- A unicycle rim is an aluminium 6061 bar rolled into a hoop. This piece lines up its two ends and backs the weld that joins them.
- It lies in the rim's well, across the joint. The well's floor has a radius of 247.5 mm and is 9 mm wide. Its sides slope evenly outward to a width of 18 mm at a radius of 253.5 mm.
- A rubber strip lies over the well, 2 mm above the floor, with the inner tube on top.
- The nearest spoke nipples are 6.4 degrees either side of the joint, in countersinks 7 mm across.
- The joint sees the spokes' pull and a tyre at 3.5 bar.
- The rim is hardened by ageing and anodised after welding.
- Needed: 20,000 a year.

Since it is welded to the rim and then aged and anodised with it, the sleeve is the same alloy, 6061, finishing at T6.

It is 2 mm thick, which fills the space under the rubber strip without lifting it into the tube. Its bevelled edges match the well: 9 mm wide at the floor and 12 mm on top. The sloping sides therefore centre both ends of the hoop before welding.

An arc of 8 degrees gives about 35 mm of length, half on each side of the joint. Each end stops about 10 mm short of the nearest nipple's centre, so the heads and their countersinks stay clear.

The section is constant, so the piece is simply cut from bevelled strip that has been rolled to the well's curve.

The part in CadQuery (millimetres):

```python
"""Rim sleeve."""

import cadquery as cq

SEAT_R = 507 / 2
WELL_R = 247.5
WELL_W = 18
WELL_FLOOR = 9
SLEEVE_T, SLEEVE_ARC = 2, 8  # it lies in the well opposite the valve, lines up the hoop's ends and backs their butt weld

top = (WELL_FLOOR + (WELL_W - WELL_FLOOR) * SLEEVE_T / (SEAT_R - WELL_R)) / 2

sleeve = (
    cq.Workplane("XZ")
    .polyline([
        (WELL_R, -WELL_FLOOR / 2),
        (WELL_R + SLEEVE_T, -top),
        (WELL_R + SLEEVE_T, top),
        (WELL_R, WELL_FLOOR / 2),
    ])
    .close()
    .revolve(SLEEVE_ARC, (0, 0, 0), (0, 1, 0))
)

result = sleeve
```
